- Opens and closes a smoke port in a stove by sliding along it, moved by a rod from the front.
- Datum: the oven's roof and the port's front edge.
- Port: 125 mm long and 70 mm high, in an upright wall, its lower edge 11.5 mm above the roof.
- Rod: 10 mm round, parallel to that wall, its axis 7.5 mm from it and 50.5 mm above the roof. Travel is 135 mm forward.
- A fixed stop stands 145 mm in front of the port's front edge; this part meets it when the port is fully open.
- Room: 91.5 mm above the roof, and 10.8 mm behind the port's rear edge.
- Flame and soot; it must not bind. A small leak is acceptable.
- 2,000 a year.

The plate has to cover the port, clear it completely and stay upright on a round rod that could turn. I bend it from 1.5 mm DC01, painted for heat, as an angle. Its 18 mm foot slides on the oven's roof beneath the rod and keeps the plate from rotating either way.

The stop fixes the length: at 145 mm the plate's rear edge just reaches the port's front edge when fully forward. Shut, it laps the port by 10 mm at each end, 11.5 mm below and 8 mm above. Its height of 89.5 mm leaves 2 mm under the ceiling for growth.

It is welded to the side of the rod, between rod and wall. That space is 2.5 mm, so 1 mm of air remains. The gap leaks through about 390 mm², under 5% of the port, which I accept so that soot cannot jam it.

CAD program (CadQuery, mm):

```python
"""Damper plate.

Z = 0 is the oven's roof, X = 0 the face toward the port, and Y runs to the rear
from the plate's front edge, 10 mm in front of the port's front edge when shut.
"""

import cadquery as cq

TOP_Z = 685
SKIN = 1
INNER = 1.5
LAP = 18
TOP_H = 16
WALL_TOP = TOP_Z - TOP_H
OVEN_Z = 469
OVEN_H = 215
DAMPER_L = 145
OVEN_TOP = OVEN_Z + OVEN_H / 2 + SKIN

height = WALL_TOP - 2 - OVEN_TOP
bend = 2 * INNER  # outside radius; the inside radius is the sheet thickness

plate = (
    cq.Workplane("XZ")
    .moveTo(-LAP, 0)
    .lineTo(-bend, 0)
    .tangentArcPoint((0, bend), relative=False)
    .lineTo(0, height)
    .lineTo(-INNER, height)
    .lineTo(-INNER, bend)
    .tangentArcPoint((-bend, INNER), relative=False)
    .lineTo(-LAP, INNER)
    .close()
    .extrude(-DAMPER_L)
)

result = plate
```
